The cooling fan at the front of a 3D printer's head sits in a nylon shroud, close above hot plastic and a 70 °C bed. We want a guard under it. Measured from the nozzle's tip, the shroud's flat underside is 12 mm up, 54 mm wide, and lies 34 to 42 mm in front; the fan reaches to 52 mm in front. The underside takes 2.9 mm tapping screws 22 mm to each side and 38 mm in front. Behind it stand the heater block, at 250 °C, whose face is 6 mm in front of the axis, and two air outlets, whose nearest corners are 16 mm to each side and 18 mm in front at the guard's height. Nothing may hang lower than 6 mm above the tip. 10 a year.

Only 6 mm of height is free, and that includes the screw heads. A flat 1 mm aluminium sheet takes little of it: its underside is 11 mm above the tip, and the heads end about 8.6 mm above. Bare aluminium reflects the heat from below and spreads what it takes up.

It is 56 mm wide, 1 mm more than the shroud on each side, and runs forward to the fan's front face. Toward the nozzle it tapers at 45 degrees to 14 mm, which keeps it about 3 mm from the two air outlets. It ends 13 mm in front of the axis, 7 mm short of the heater block, so that it doesn't touch the hottest part.

Two 3.3 mm holes take the screws. The outline is laser cut with 2 mm corners and tumbled, since fingers come near it.

The part in CadQuery (millimetres):

```python
"""Heat shield. The nozzle's axis is x = y = 0 and the front is -Y; z = 0 is the sheet's underside, 11 mm above the nozzle's tip."""

import cadquery as cq

FRONT_FAN_Y = -42
FRONT_FAN_T = 10
SHROUD_W = 54
SHROUD_T = 8
SHIELD_T, SHIELD_SCREW_X = 1, 22
SHIELD_SCREW_Y = FRONT_FAN_Y + SHROUD_T / 2
CLEAR = {2.9: 3.3, 3: 3.4, 4: 4.5, 5: 5.5, 8: 9}


def mirrored(points):
    """A half outline and its mirror image in x."""
    return [*points, *[(-x, y) for x, y in reversed(points) if x]]


front = FRONT_FAN_Y - FRONT_FAN_T
shield = (
    cq.Workplane("XY")
    .polyline(mirrored([(SHROUD_W / 2 + 1, front), (SHROUD_W / 2 + 1, SHIELD_SCREW_Y + 4), (7, -13)]))
    .close()
    .extrude(SHIELD_T)
    .edges("|Z")
    .fillet(2)
    .faces(">Z")
    .workplane(origin=(0, 0, SHIELD_T))
    .pushPoints([(s * SHIELD_SCREW_X, SHIELD_SCREW_Y) for s in (-1, 1)])
    .hole(CLEAR[2.9])
)

result = shield
```
